Behind a servo motor's rear shield sits an encoder, 61 mm across at 8 to 11 mm from the joint face, with a cable loop that reaches 32.7 mm from that face. The cover closes over both and carries one foot of a 0.6 kg junction box. The shield offers a spigot of 65.96 mm, 4 mm long, with an O-ring; M3 threads at (±33, ±21.7) from the axis; and a 2.5 mm dowel at (15.5, 36.5), standing out 2.75 mm. The box's foot, 26.4 mm along the motor and 41.4 across, rests 39 mm above the axis; its four M3 screws lie ±6.5 along and ±14 across from a 7 mm cable, which passes 17.5 mm from the joint. Coolant spray, about 90 C, 10,000 a year.

The foot's seat makes this casting uneven: as cast it is about 8.7 mm thick at the cable and more beside it, against some 3 mm at the thinnest walls. Die casting would tend to leave pores in the seat, where the threads are, so I pour it in A356 in a permanent mould, mouth up, and feed it through the seat.

Outside it is 73 mm across flats with cut corners; the room inside narrows by 1.5 degrees a side for the core. The cover is 36 mm deep with a 3 mm end wall, which leaves 0.3 mm behind the cable loop. The mouth is turned to 66 mm for the spigot, which leaves 1.9 mm of wall at the cut corners. Four holes in 5 mm lugs take M3 screws outside the seal. The seat is milled flat 39 mm above the axis, located by the turned mouth and the dowel hole, so that it lines up with the box's other seat. Its M3 threads are blind, 6.5 mm deep, and only the 8 mm cable hole goes through.

The part in CadQuery (millimetres):

```python
"""Encoder cover. The joint face is at z = 0 with the motor's axis along z, toward the rear; y is up."""

import math
import cadquery as cq

SIDE = 80
FRONT_L, FRAME_L, HOUSING_L, SHIELD_T, COVER_L = 35, 60, 38.5, 6.5, 36
X_FRAME = FRONT_L
X_HOUSING = X_FRAME + FRAME_L
X_SHIELD = X_HOUSING + HOUSING_L
X_COVER = X_SHIELD + SHIELD_T
REGISTER_DEEP = 4.3
DOWEL_AT = (15.5, 36.5)
DOWEL_D = 2.5
DOWEL_OUT = 3
DOWEL_PLAY = 0.03
DOWEL_LEAD = 0.3
REAM_STOCK = 0.2
REAM_CLEAR = 0.8
LEAD_IN = 0.5
GRAVITY_STOCK = 1
DRAFT = 0.8
PITCH = {2: 0.4, 2.5: 0.45, 3: 0.5, 3.5: 0.6, 4: 0.7, 5: 0.8}
CLEAR = {2: 2.4, 2.5: 2.9, 3: 3.4, 4: 4.5}
DRILL_POINT = 140
COVER_AF, COVER_FLAT, COVER_END_T = 73, 26, 3
COVER_BORE, LUG_T, LUG_SPAN, LUG_AT = 66, 5, 50, (33, 21.7)
SEAT_Y, SEAT_W = 39, 42  # the milled seats of the junction box
BOX_X = 122
ROOM_DRAFT = 1.5
SCREW_DEEP = 6.5
ENTRY_X = (117 - BOX_X, 157.5 - BOX_X)  # power cable and encoder cable, along the motor from the box's middle
FOOT_SCREWS = (13, 28)
ENTRY_D = 8


def slope(angle):
    return math.tan(math.radians(angle))


def four(x, y):
    return [(x, y), (-x, y), (-x, -y), (x, -y)]


def oblong(length, width, radius):
    return [(x, y, radius) for x, y in four(length / 2, width / 2)]


def drafted(corners, start, end, angle):
    """An outline of corners (x, y, radius) drawn along z from start to end, narrowing by the draft angle."""
    points = [cq.Vector(x, y) for x, y, _ in corners]
    body = cq.Workplane("XY", origin=(0, 0, start))
    for k, (point, (_, _, radius)) in enumerate(zip(points, corners)):
        back, ahead = (points[k - 1] - point).normalized(), (points[(k + 1) % len(points)] - point).normalized()
        half = math.acos(back.dot(ahead)) / 2
        reach = radius / math.tan(half)
        first, last = point + back * reach, point + ahead * reach
        middle = point + (back + ahead).normalized() * (radius / math.sin(half) - radius)
        body = body.lineTo(first.x, first.y) if k else body.moveTo(first.x, first.y)
        body = body.threePointArc((middle.x, middle.y), (last.x, last.y))
    return body.close().extrude(end - start, taper=angle)


def revolved(corners):
    """A section of corners (r, z) revolved about z."""
    return cq.Workplane("XZ").polyline(corners).close().revolve(360, (0, 0, 0), (0, 1, 0))


def drill_depth(size, deep):
    """How deep the tap drill's point goes under a thread of that depth."""
    return deep + 2 * PITCH[size] + (size - PITCH[size]) / 2 / slope(DRILL_POINT / 2)


def tapped(size, deep):
    """A blind tapped hole from z = 0 down."""
    core = (size - PITCH[size]) / 2
    return revolved([(0, 1), (size / 2, 1), (size / 2, -deep), (core, -deep), (core, -deep - 2 * PITCH[size]), (0, -drill_depth(size, deep))])


def ream_depth(diameter, deep):
    """How deep the drill's point goes under a reamed hole of that depth."""
    return deep + REAM_CLEAR + (diameter - REAM_STOCK) / 2 / slope(DRILL_POINT / 2)


def dowel_socket():
    """A blind reamed hole from z = 0 up, which takes the end of the next piece's dowel."""
    r, core, deep = (DOWEL_D + DOWEL_PLAY) / 2, (DOWEL_D - REAM_STOCK) / 2, DOWEL_OUT + LEAD_IN
    return revolved([(0, 0), (r + DOWEL_LEAD, 0), (r, DOWEL_LEAD), (r, deep), (core, deep), (core, deep + REAM_CLEAR), (0, ream_depth(DOWEL_D, deep))])


def socket(diameter, deep):
    """A bore with its lead-in, from a face at z = 0 up."""
    r = diameter / 2
    return revolved([(0, 0), (r + LEAD_IN, 0), (r, LEAD_IN), (r, deep), (0, deep)])


FOOT_HOLES = four(FOOT_SCREWS[0] / 2, FOOT_SCREWS[1] / 2)
COVER_ENTRY = BOX_X + ENTRY_X[1] - X_COVER


def seat_plane(station):
    """The seat of a box foot: x along the motor, z up."""
    return cq.Plane(origin=(0, SEAT_Y, station), xDir=(0, 0, 1), normal=(0, 1, 0))


def encoder_cover_casting():
    half, flat, seat = COVER_AF / 2, COVER_FLAT / 2, SEAT_W / 2
    side = [(flat, -half, 2.5), (half, -flat, 2.5), (half, flat, 2.5), (seat, half + flat - seat, 1.5), (seat, SEAT_Y + GRAVITY_STOCK + 0.5, 2.5)]
    room, mouth, deep = COVER_BORE / 2 - GRAVITY_STOCK, -GRAVITY_STOCK, COVER_L - COVER_END_T
    inside = (
        revolved([(0, mouth), (room, mouth), (room - deep * slope(ROOM_DRAFT), deep), (0, deep)])
        .faces(">Z")
        .edges()
        .fillet(2)
    )
    return (
        drafted(side + [(-x, y, r) for x, y, r in reversed(side)], mouth, COVER_L, DRAFT)
        .faces(">Z")
        .edges()
        .fillet(1.2)
        .union(drafted(oblong(COVER_AF, LUG_SPAN, 3), mouth, LUG_T, DRAFT))
        .cut(inside)
    )


seat = seat_plane(COVER_ENTRY)
screw_hole = tapped(3, SCREW_DEEP).val()

result = (
    encoder_cover_casting()
    .cut(cq.Workplane("XY").circle(SIDE).extrude(-2))
    .cut(socket(COVER_BORE, REGISTER_DEEP))
    .cut(dowel_socket().translate((*DOWEL_AT, 0)))
    .cut(cq.Workplane("XY").pushPoints(four(*LUG_AT)).circle(CLEAR[3] / 2).extrude(LUG_T + 1))
    .cut(cq.Workplane(seat).rect(SIDE, SIDE).extrude(2))
    .cut(cq.Workplane(seat).circle(ENTRY_D / 2).extrude(-10))
    .cut(cq.Workplane(seat).pushPoints(FOOT_HOLES).eachpoint(lambda loc: screw_hole.moved(loc), useLocalCoordinates=True))
)
```
